- Close the front of a rover's electronics box against dust and showers, and carry its cable entries.
- Datum: the panel's outer face at mid-width, level with the lower edge of the side plates; y to the far side, z up.
- The box is a U of 1.5 mm sheet, 760 mm wide outside, floor underside at z = -70, walls up to z = 196.6. A foam seal under the lid presses on that top edge.
- Thick side plates lie against the walls outside, up to z = 98.
- A cross member behind has M4 threads at y = ±202, z = 8 and 42, and backs both corners up to z = 105.
- Fittings: M25 glands at y = ±205 and ±250, z = 130; M12 glands at y = ±165, z = 130; M12 aerial at y = 0, z = 135; 22 mm stop button at y = -120, z = 160.
- Load: handling and a hand on the button.
- Two a year.

The side plates decide the outline. From z = 0 to 98 they leave no room to wrap the walls. Below them there is room, but a flange there would run down to the floor's and leave a corner to close. So the panel ends plain all the way up to z = 98 and is bedded in sealant on the cross member. From z = 99 up, two 20 mm flanges lap round the outside of the walls. A third folds under the floor.

These three flanges never meet at a corner, so the part needs no welding. It is cut by laser and folded from 1.5 mm 5052-H32, which takes the tight inside radius of 1.5 mm without cracking.

The flanges are riveted over sealant: eight rivets under the floor at 100 mm pitch, and two in each side. Four screws pull the sheet onto the cross member.

All openings for fittings are cut in the flat: 25.3 and 12.3 mm for the threads, 22.3 mm for the button. The top edge stays straight at z = 196.6 for the lid's seal.

CAD program (build123d, mm):

```python
"""Front panel. The origin is the brief's datum, but x here is the brief's -y, y is its z (up), and z runs into the box."""

import math
from build123d import *

BOX_W = 760
BOX_FLOOR = -70
BOX_TOP = 200
SHEET, SHEET_R, SEAM_W = 1.5, 1.5, 20
SIDE_H = 98
PANEL_SCREWS = [(y, z) for y in (-202, 202) for z in (8, 42)]
SEAM_RIVETS = [(12, 140), (12, 176)]
FRONT_SEAM_Z = SIDE_H + 1
FLOOR_RIVETS = [(12, y) for y in range(-350, 351, 100)]
FRONT_AERIAL_AT = (0, 135)
AERIAL_STUD = (12, 8)
GLAND = (25, 8, 29, 27, 12)
SMALL_GLAND = (12, 7, 15, 21, 5)
FRONT_GLANDS, CAMERA_GLANDS = [(y, 130) for y in (-250, -205, 205, 250)], [(-165, 130), (165, 130)]
FRONT_STOP_AT = (-120, 160)
STOP_HOLE = 22.3
FOAM_SQUEEZED = 3.4
WALL_TOP = BOX_TOP - FOAM_SQUEEZED
CLEAR = {2: 2.4, 3: 3.4, 4: 4.5, 5: 5.5, 6: 6.6, 8: 9}
RIVET_HOLE = 3.1
X = Vector(1, 0, 0)
Y = Vector(0, 1, 0)
DOWN = (Align.CENTER, Align.CENTER, Align.MAX)


def polar(r, angle, z=0):
    return Vector(r * math.cos(math.radians(angle)), r * math.sin(math.radians(angle)), z)


def facing(normal, points):
    """Places on a face, each with its z pointing out of the material."""
    return [Plane(origin=p, z_dir=normal).location for p in points]


def strip(start, heading, moves, t, plane=Plane.XY):
    """The section of bent sheet along its middle line: a move is a straight length, or a bend (angle to the left, radius)."""
    sides, p = ([], []), Vector(start)
    for move in moves:
        left = polar(1, heading + 90)
        edges = (p + left * t / 2, p - left * t / 2)
        if isinstance(move, tuple):
            angle, radius = move
            centre = p + left * math.copysign(radius, angle)
            for side, q in zip(sides, edges):
                side.append(Edge.make_three_point_arc(*[centre + (q - centre).rotate(Axis.Z, angle * f) for f in (0, 0.5, 1)]))
            p, heading = centre + (p - centre).rotate(Axis.Z, angle), heading + angle
        else:
            for side, q in zip(sides, edges):
                side.append(Edge.make_line(q, q + polar(move, heading)))
            p += polar(move, heading)
    ends = [Edge.make_line(sides[0][0] @ 0, sides[1][0] @ 0), Edge.make_line(sides[0][-1] @ 1, sides[1][-1] @ 1)]
    return plane * Face(Wire([*sides[0], *sides[1], *ends]))


def channel(width, lip, t, plane):
    """A U of sheet by its outside sizes, its back on the plane's x axis, bent at one thickness; a negative lip hangs down."""
    way, leg = math.copysign(1, lip), abs(lip) - 2 * t
    return strip((t / 2 - width / 2, lip), -90 * way, [leg, (90 * way, 1.5 * t), width - 4 * t, (90 * way, 1.5 * t), leg], t, plane)


def drilled(places, d, depth):
    with Locations(*places):
        Cylinder(d / 2, depth, align=DOWN, mode=Mode.SUBTRACT)


def end_panel(glands, seam):
    """Its outer face lies on z = 0; its flanges wrap the tub under the floor and above the side plates."""
    sill = [WALL_TOP - BOX_FLOOR - SHEET_R, (-90, SHEET_R + SHEET / 2), SEAM_W - SHEET_R - SHEET]
    with BuildPart() as panel:
        extrude(strip((WALL_TOP, SHEET / 2), 180, sill, SHEET, Plane.YZ), BOX_W / 2 - SHEET_R - 0.5, both=True)
        drilled(facing(Y, [(y, BOX_FLOOR, a) for a, y in FLOOR_RIVETS]), RIVET_HOLE, SHEET)
        extrude(channel(BOX_W + 2 * SHEET, SEAM_W, SHEET, Plane.XZ.offset(-seam)), WALL_TOP - seam, dir=Y)
        drilled(facing(X, [(BOX_W, z, a) for a, z in SEAM_RIVETS]), RIVET_HOLE, 2 * BOX_W)
        drilled([Pos(*p, SHEET) for p in PANEL_SCREWS], CLEAR[4], SHEET)
        drilled([Pos(*p, SHEET) for p in glands], GLAND[0] + 0.3, SHEET)
    return panel.part


with BuildPart() as panel:
    add(end_panel(FRONT_GLANDS, FRONT_SEAM_Z))
    drilled([Pos(*p, SHEET) for p in CAMERA_GLANDS], SMALL_GLAND[0] + 0.3, SHEET)
    drilled([Pos(-FRONT_STOP_AT[0], FRONT_STOP_AT[1], SHEET)], STOP_HOLE, SHEET)
    drilled([Pos(-FRONT_AERIAL_AT[0], FRONT_AERIAL_AT[1], SHEET)], AERIAL_STUD[0] + 0.3, SHEET)

result = panel.part
```
